Port propeller for a small toy boat with two thrusters. The starboard one turns the other way.

- Duty: about 0.07 N of thrust at 0.3 m/s or more. After the shaft seal's drag, the motor offers 0.23 mN m at 6,300 rpm, and turns clockwise, seen from astern, to drive ahead. It also runs astern.
- Worst torque: 0.66 mN m, when weed jams the blades.
- Mount: a knurled brass sleeve, 2.0 mm in diameter (2.15 over the knurl) and 3.0 mm long, is pressed in from the front until flush. It is then bonded to the motor's shaft.
- Neighbours: the pod, 9.6 mm across, ends 0.4 mm ahead of the hub's front face. A circle of 20 mm about the shaft is free.
- Surroundings: pool and lake water, sand, and children's fingers, so no sharp edges.
- Quantity: 50,000 a year.

The motor is weak but quick, which suits a fine pitch. At 8 mm of pitch and 105 turns a second the blades would advance 0.84 m/s without slip, so they still push well at 0.3 m/s.

Two broad blades reach 16.9 mm across, inside the free circle. They are widest, 7.4 mm, at a radius of 5.6 mm. Each section follows the pitch: about 13° there and 8.6° at the tip. Blades are right-handed, to drive ahead when turning clockwise. Their leading and trailing edges are fully round, which is kind to fingers and works both ways. The tips need the same care, for it is the tip that meets a finger fastest. Cut off square, each would end in a flat face, 1.6 mm by 0.7 mm, with a sharp rim. So each tip is cut to a round nose of 0.4 mm radius, which leaves nothing of that face and meets the blade's two sides at a blunt 150° or so.

I mould it in PA6, which is tough enough for 0.7 mm blades that hit sand. They thicken to about 1.1 mm at the hub.

The hub is 3.6 mm across and 5.3 mm long. Its 1.9 mm seat lets the knurl bite, and a shoulder 3.0 mm deep stops the sleeve flush. Behind it a 1.2 mm core avoids a thick lump, and the tail is rounded by 0.9 mm.

CAD program (build123d, mm):

```python
"""Left propeller."""

import math
from build123d import *

HUB_D = 3.6
HUB_L = 5.3
BUSH_L = 3
BUSH_SEAT = 1.9
BLADE = [(1.2, 2.6, 1.2), (2.6, 3.4, 1), (4.2, 6.2, 0.8), (5.6, 7.4, 0.7), (7, 6.4, 0.7), (8, 4, 0.7), (8.5, 1.6, 0.7)]  # radius, chord, thickness
TIP, TIP_ROUND = 8.45, 0.4  # the blades' reach, and the radius of their round noses
BLADE_PITCH, BLADE_Z = 8, 2  # a fine pitch, which lets the small motor run freely
ON_FLOOR = (Align.CENTER, Align.CENTER, Align.MIN)


def bush_seat(length):
    """The bore of a hub so long: a lead-in, the seat, and coring behind its shoulder."""
    seat = BUSH_SEAT / 2
    with BuildPart() as bore:
        with BuildSketch(Plane.XZ):
            Polygon((0, 0), (seat + 0.2, 0), (seat, 0.3), (seat, BUSH_L), (seat - 0.35, BUSH_L), (seat - 0.35, length - 1.2), (0, length - 1.2), align=None)
        revolve(axis=Axis.Z)
    return bore.part


def blade_angle(radius):
    return math.degrees(math.atan2(BLADE_PITCH, math.tau * radius))


def blade_plane(radius):
    return Plane((radius, 0, BLADE_Z), x_dir=(0, 1, 0), z_dir=(1, 0, 0))


hand = 1

with BuildPart() as blade:
    for radius, chord, thickness in BLADE:
        with BuildSketch(blade_plane(radius)):
            SlotOverall(chord, thickness, rotation=hand * blade_angle(radius))
    loft()
    with BuildSketch(Plane((TIP - TIP_ROUND, 0, BLADE_Z), x_dir=(1, 0, 0), z_dir=Vector(0, 1, 0).rotate(Axis.X, hand * blade_angle(TIP)))):  # all that lies outside the tip's nose
        Rectangle(1, 2, align=(Align.MIN, Align.CENTER))
        Circle(TIP_ROUND, mode=Mode.SUBTRACT)
    extrude(amount=3, both=True, mode=Mode.SUBTRACT)
with BuildPart() as screw:
    Cone(HUB_D / 2, HUB_D / 2 - 0.1, HUB_L, align=ON_FLOOR)
    fillet(screw.faces().sort_by(Axis.Z)[-1].edges(), 0.9)
    with PolarLocations(0, 2):
        add(blade.part)
    add(bush_seat(HUB_L), mode=Mode.SUBTRACT)

result = screw.part
```
